A horizontal tray hangs from the front of a vertical stage, and this part connects them. From the tray's underside, the stage's table face is 80 mm wide and begins at 17.5 mm. It has M4 threads at heights 62.5 (y ±35) and 72.5 (y ±23), and 5 mm dowels at 97.5 (y ±20). The tray is 250 mm wide and 12 thick. Its rear edge has five M5 threads at 55 mm pitch and dowel holes at y ±82.5, all at mid-thickness. A jam can press down with 500 N at 143 mm from that edge. Ten are made a year.

The part must be as wide as the tray at the bottom and as narrow as the table above. I mill it from 12 mm 6061-T6 plate: wings 250 mm wide and 49 mm high, and a middle 80 mm wide rising to 106 mm. The wings reach the outermost tray screws at ±110 mm. A 6 mm radius eases the corner where they meet the middle.

Under the 500 N load the plate pivots on the table's lower edge. The upper pair of M4 screws has a lever of 55 mm and takes about 430 N each.

The tray's M5 heads are sunk into the back face, so the tray is screwed on at the bench. The M4 heads are sunk 6 mm from the front, where they stay reachable. Two dowel holes above them set the tray square.

CAD program (FreeCAD, mm):

```python
"""Tray upright."""

import FreeCAD as App
import Part
from FreeCAD import Vector

RIGHT = Vector(1, 0, 0)
LEFT = Vector(-1, 0, 0)


def span(size, middle=0):
    return (middle - size / 2, middle + size / 2)


def row(count, pitch, middle=0):
    return [middle + (k - (count - 1) / 2) * pitch for k in range(count)]


CLEARANCE = {2: 2.4, 2.5: 2.9, 3: 3.4, 4: 4.5, 5: 5.5, 6: 6.6}
COUNTERBORE = {3: 6.2, 4: 7.5, 5: 9.5, 6: 11}
SINK = {3: 3.2, 4: 4.2, 5: 5.5, 6: 6.5}
DOWEL = (5, 10)
TIGHT = -0.02
SLIP = 0.02
EDGE, LEAD_IN = 0.5, 0.3
STAGE_W = 80
MOUNT = span(70)
INNER_MOUNT = (span(50), span(46))
DOWELS = span(40)
TRAY_W = 250
TRAY_T = 12
TRAY_DROP = 97.5
WING_H, WING_CHAMFER, UPRIGHT_H, UPRIGHT_R, TRAY_SCREW_Y = 49, 10, 106, 6, row(5, 55)
UPRIGHT_SCREWS = [(y, TRAY_DROP + along[0]) for along, across in (INNER_MOUNT, (MOUNT, MOUNT)) for y in across]
UPRIGHT_SINK = 6
TRAY_DOWEL_Y = span(165)


def drilled(point, way, d, depth):
    """A bore from a point on a face, way pointing out of the face."""
    return Part.makeCylinder(d / 2, depth, point, -way)


def counterbored(point, way, size, depth, sink=None):
    return [
        drilled(point, way, CLEARANCE[size], depth),
        drilled(point, way, COUNTERBORE[size], sink or SINK[size]),
    ]


def seat(point, way, d, depth):
    """A fitting bore with a lead-in."""
    return [
        drilled(point, way, d, depth),
        Part.makeCone(d / 2 + LEAD_IN, d / 2, LEAD_IN, point, -way),
    ]


def reamed(point, way, d, depth):
    return seat(point, way, d, depth) + [drilled(point, way, round(d - 0.2, 1), depth + 0.6)]


def dowel_press(point, way, dowel=DOWEL):
    """The hole that holds half of a dowel."""
    return reamed(point, way, dowel[0] + TIGHT, dowel[1] / 2)


def dowel_slip(point, way, dowel=DOWEL):
    """The hole that slips over its other half."""
    return reamed(point, way, dowel[0] + SLIP, dowel[1] / 2 + 1)


def break_edges(shape, size=EDGE):
    """Chamfer the outlines of the two broad faces."""
    edges = [e for e in shape.Edges if abs(e.CenterOfMass.x + TRAY_T / 2) > TRAY_T / 4]
    return shape.makeChamfer(size, edges)


half = [
    (TRAY_W / 2, 0),
    (TRAY_W / 2, WING_H - WING_CHAMFER),
    (TRAY_W / 2 - WING_CHAMFER, WING_H),
    (STAGE_W / 2, WING_H),
    (STAGE_W / 2, UPRIGHT_H),
]
outline = [Vector(0, y, z) for y, z in half] + [Vector(0, -y, z) for y, z in reversed(half)]
upright = Part.Face(Part.makePolygon(outline + outline[:1])).extrude(LEFT * TRAY_T)

corners = [Vector(-TRAY_T / 2, y, WING_H) for y in span(STAGE_W)]
upright = upright.makeFillet(
    UPRIGHT_R,
    [e for e in upright.Edges if any(e.CenterOfMass.distanceToPoint(c) < 0.01 for c in corners)],
)
upright = break_edges(upright)

holes = []
for y, z in UPRIGHT_SCREWS:
    holes += counterbored(Vector(0, y, z), RIGHT, 4, TRAY_T, UPRIGHT_SINK)
for y in DOWELS:
    holes += dowel_slip(Vector(-TRAY_T, y, TRAY_DROP), LEFT)
for y in TRAY_DOWEL_Y:
    holes += dowel_press(Vector(0, y, TRAY_T / 2), RIGHT)
for y in TRAY_SCREW_Y:
    holes += counterbored(Vector(-TRAY_T, y, TRAY_T / 2), LEFT, 5, TRAY_T)

result = upright.cut(holes).removeSplitter()
Part.show(result)
```
